A rigid chain pushes like a bar along a rail, then bends one way round a pinion to be stowed. This is the inner side plate of its links; inner and outer links alternate.

- Pin pitch 60 mm; the plate turns on 15.92 mm pins.
- Sideways room: from 9.5 to 16.2 mm off the chain's middle plane.
- On the straight run, a rail lies 35.7 mm below the pins' line.
- The chain must not arch upward under thrust. The rail stops it sagging.
- It wraps upward round a six-tooth pinion whose shaft is 64 mm in diameter beside the teeth.
- Load: 28 kN push or pull per chain, shared by two plates.
- The pins should take the thrust before any other faces touch.
- 440 a year.

To stop arching, neighbouring plates have to butt below the pins. The next plate in the same plane is two pitches away, so each carries a heel 119.86 mm long, from 5 to 35 mm below the pins. The 0.14 mm left between heels exceeds the 0.08 mm of pin play, so the pins bear first. That leaves only 0.06 mm, and a laser strays by about 0.1 mm, so the heel's ends are cut 0.5 mm long and milled to size from the reamed holes, to within 0.02 mm at each end. Under the heel 0.7 mm remains to the rail.

On the pinion side the plate is waisted to 17 mm. Round the pinion its middle passes 52 mm from the shaft's centre, where a straight 23 mm edge would hit the 32 mm radius. The waisted edge clears by about 2 mm.

The plate is 6.35 mm thick, laser cut, with 16 mm holes reamed for a turning fit. Each takes 14 kN: 14,000 / (30 × 6.35) = 73 MPa beside a hole and about 140 MPa on the pin, which 42CrMo4 withstands.

CAD program (build123d, mm):

```python
"""Inner link, drawn upside down: the heel, which lies below the pins in use, is at +y. The origin is midway between the holes, in the middle of the plate's thickness."""

from build123d import *

T6 = 6.35
PITCH = 60
EYE_R, WAIST, HEEL, HEEL_TOP = 23, 17, 35, 5
CHAIN_PIN_D = 15.92
FREE_HOLE = 16
HEEL_PLAY = FREE_HOLE - CHAIN_PIN_D + 0.06  # under thrust the pins bear first, and the heels close as the chain cambers
SIDES = (-1, 1)


def holes(diameter, places=((0, 0),)):
    with Locations(*places):
        Hole(diameter / 2)


hole = FREE_HOLE
stock = 0
thickness = T6

with BuildPart() as p:
    with BuildSketch():
        SlotCenterToCenter(PITCH, 2 * EYE_R)
        with Locations((0, -WAIST - PITCH / 2)):
            Circle(PITCH / 2, mode=Mode.SUBTRACT)
        with Locations((0, (HEEL + HEEL_TOP) / 2)):
            Rectangle(2 * (PITCH + stock) - HEEL_PLAY, HEEL - HEEL_TOP)
    extrude(amount=thickness / 2, both=True)
    holes(hole, [(s * PITCH / 2, 0) for s in SIDES])

result = p.part
```
